Closes the front and top of a track robot's welded cabinet against rain; 20 a year. Heights are from the floor's underside, widths from the left wall's outside. The side walls' edge lies 1.5 mm inside the cabinet's outline, which leaves room for this part. The outline starts with a 12 mm bevel, rises 53 mm proud of the tower to 156, slopes back to the tower's face at 224, and goes up to 704. It then leans back, at 37° above horizontal, to a roof at 811, which ends 312 mm behind the tower's face and falls to the rear. The cabinet is 351 wide below the slope's top and 276 above.

It must admit a battery hatch (161 to 337 wide, 27.5 to 138 high) and, on the tower's centre line, a 44.8 mm lamp nose at 532, a 222 × 32 window for the controls at 678 and a 188 × 146 screen window centred 85 up the lean. A camera and two antennas stand on the roof.

Every joint on these faces is a place for rain to enter, so I make them all from one sheet. It is 5052 aluminium, 1.5 mm thick, which bends and welds well; laser cutting and a press brake suit 20 a year.

Six bends of 3 mm inside radius follow the walls from the bevel to the roof. The sheet runs on 40 mm down the rear fall before it meets the back, so the roof itself has no seam. It is 351 wide at the bottom and steps in to 276 on the slope.

All openings are cut in the flat: the hatch, a 45.5 mm hole for the lamp, the control and screen windows, two 6.5 mm antenna holes and a 16 mm cable port for the camera, with their screw holes. Notches in the edges catch tabs on the side walls and place the sheet for welding. They are longer below, because it goes on at a slant.

CAD program (build123d, mm):

```python
"""Front skin. x is the width and z the height, as in the brief; y runs to the rear, from 200 mm behind the tower's face."""

import math
from build123d import *

RIGHT = (1, 0, 0)
FRONT = (0, -1, 0)
CLEAR = {3: 3.4, 4: 4.5, 5: 5.5, 6: 6.6, 8: 9}


def grid(us, vs):
    return [(u, v) for u in us for v in vs]


def pair(half, about=0):
    return (about - half, about + half)


TOWER_W = 276
BAY_W = 351
SKIN = 1.5
BEND_R = 3
BAY_FRONT, TOWER_FRONT, REAR, BAY_EDGE, BAY_CREASE, SHOULDER, BROW, ROOF = -253, -200, 175, 12, 156, 224, 704, 811
SLOPE, ROOF_REAR, REAR_TOP = 37, 112, 764
SLOPE_L = (ROOF - BROW) / math.sin(math.radians(SLOPE))
SIDE = [(BAY_FRONT + BAY_EDGE, 0), (BAY_FRONT, BAY_EDGE), (BAY_FRONT, BAY_CREASE), (TOWER_FRONT, SHOULDER), (TOWER_FRONT, BROW),
        (TOWER_FRONT + SLOPE_L * math.cos(math.radians(SLOPE)), ROOF), (ROOF_REAR, ROOF), (REAR, REAR_TOP), (REAR, 0)]
MIDDLE = TOWER_W / 2
COVER_T = 3
FLOOR_T = 3
LEDGE = SHOULDER - COVER_T
TAB_L = 30
TAB_PLAY = 0.2
FRONT_TABS = [(BAY_FRONT, 85), (TOWER_FRONT, 300), (TOWER_FRONT, 600)]
HATCH = (161, 337, 27.5, 138)
POD_W = 248
POD_RIM = 13
SCREEN_S = 85
POD_BOLTS = grid(pair(100), (25, 150))
STRIP_BOLTS = grid(pair(60), [656])
SCREEN_WINDOW = (188, 146)
BUTTON_Z = 678
BUTTON_WINDOW = (POD_W - 2 * POD_RIM, 32)
LAMP_Z = 532
LAMP_NOSE = 45
LAMP_PCD = 56
CAMERA_Y = 48
CAMERA_PCD = 64
CAMERA_PORT = 16
ANTENNA_X = pair(110, MIDDLE)
ANTENNA_Y = 90
ANTENNA_HOLE = 6.5


def block(xs, ys, zs, mode=Mode.ADD):
    with Locations((sum(xs) / 2, sum(ys) / 2, sum(zs) / 2)):
        Box(abs(xs[1] - xs[0]), abs(ys[1] - ys[0]), abs(zs[1] - zs[0]), mode=mode)


def ring_of(d, count=3, start=90):
    return [(d / 2 * math.cos(math.radians(start + k * 360 / count)), d / 2 * math.sin(math.radians(start + k * 360 / count))) for k in range(count)]


def inset(points, by, closed=True):
    """The line that runs at a distance to the right of the points: inside a clockwise outline."""
    moved = []
    for k, here in enumerate(points):
        legs = [(points[k - 1], here)] * (closed or k > 0) + [(here, points[(k + 1) % len(points)])] * (closed or k < len(points) - 1)
        ways = [(Vector(b) - Vector(a)).normalized() for a, b in legs]
        first, last = (Vector(w.Y, -w.X) for w in (ways[0], ways[-1]))
        point = Vector(here) + (first + last) * (by / (1 + first.dot(last)))
        moved.append((point.X, point.Y))
    return moved


def outline(points, outer=0, inner=0, sharp=()):
    """A face from a clockwise outline, with one radius on its outer corners and one in its inner corners."""
    with BuildSketch() as face:
        Polygon(*points[::-1], align=None)
        for k, here in enumerate(points):
            turn = (Vector(here) - Vector(points[k - 1])).cross(Vector(points[(k + 1) % len(points)]) - Vector(here)).Z
            radius = outer if turn < 0 else inner
            if radius and k not in sharp:
                fillet(face.vertices().sort_by_distance(here)[0], radius)
    return face.sketch


def bent(points, t, r):
    """The section of a sheet that lies to the right of the points, bent with inside radius r."""
    count = len(points)
    return outline(points + inset(points, t, False)[::-1], r + t, r, sharp=(0, count - 1, count, 2 * count - 1))


def along(a, b, distance):
    point = Vector(a) + (Vector(b) - Vector(a)).normalized() * distance
    return (point.X, point.Y)


SLOPE_FACE = Plane((MIDDLE, TOWER_FRONT, BROW), x_dir=RIGHT, z_dir=(0, -math.sin(math.radians(SLOPE)), math.cos(math.radians(SLOPE))))
TOWER_FACE = Plane((MIDDLE, TOWER_FRONT, 0), x_dir=RIGHT, z_dir=FRONT)
BAY_FACE = Plane((0, BAY_FRONT, 0), x_dir=RIGHT, z_dir=FRONT)
ROOF_SEAM = along(SIDE[6], SIDE[7], 40)


def window(x0, x1, y0, y1, r):
    return outline([(x0, y0), (x0, y1), (x1, y1), (x1, y0)], r)


def openings(middle, size, bolts):
    with BuildSketch() as cut:
        with Locations((0, middle)):
            RectangleRounded(*size, 4)
        with Locations(*bolts):
            Circle(CLEAR[4] / 2)
    return cut.sketch


def screen_openings():
    return openings(SCREEN_S, SCREEN_WINDOW, POD_BOLTS)


def button_openings():
    return openings(BUTTON_Z, BUTTON_WINDOW, STRIP_BOLTS)


def notches(tabs, below=0):
    """Room in a skin's edges for the walls' tabs."""
    for y, z in tabs:
        for x in (0, (TOWER_W if z > LEDGE else BAY_W) - SKIN):
            block((x, x + SKIN), (y, y + SKIN), (z - (TAB_L + TAB_PLAY) / 2 - below, z + (TAB_L + TAB_PLAY) / 2), Mode.SUBTRACT)


step = along(SIDE[3], SIDE[2], 4)
across = inset([SIDE[2], step], 10, False)[1]
with BuildPart() as skin:
    with BuildSketch(Plane.YZ):
        add(bent([along(SIDE[0], SIDE[1], FLOOR_T * math.sqrt(2)), *SIDE[1:7], ROOF_SEAM], SKIN, BEND_R))
    extrude(amount=BAY_W)
    with BuildSketch(Plane.YZ.offset(TOWER_W)):  # above the shoulder it is only as wide as the tower
        add(outline([along(across, step, 30), (BAY_FRONT, ROOF + 1), (REAR, ROOF + 1), (REAR, across[1]), across]))
    extrude(amount=BAY_W, mode=Mode.SUBTRACT)
    with BuildSketch(BAY_FACE):
        add(window(*HATCH, 4))
    with BuildSketch(TOWER_FACE):
        add(button_openings())
        with Locations((0, LAMP_Z)):
            Circle(LAMP_NOSE / 2 + 0.25)
            with Locations(*ring_of(LAMP_PCD)):
                Circle(CLEAR[3] / 2)
    with BuildSketch(SLOPE_FACE):
        add(screen_openings())
    with BuildSketch(Plane.XY.offset(ROOF)):
        with Locations(*grid(ANTENNA_X, [ANTENNA_Y])):
            Circle(ANTENNA_HOLE / 2)
        with Locations((MIDDLE, CAMERA_Y)):
            Circle(CAMERA_PORT / 2)
            with Locations(*ring_of(CAMERA_PCD)):
                Circle(CLEAR[4] / 2)
    extrude(amount=-SKIN, mode=Mode.SUBTRACT)
    notches(FRONT_TABS, SKIN)  # longer below, as the skin comes on aslant

result = skin.part
```
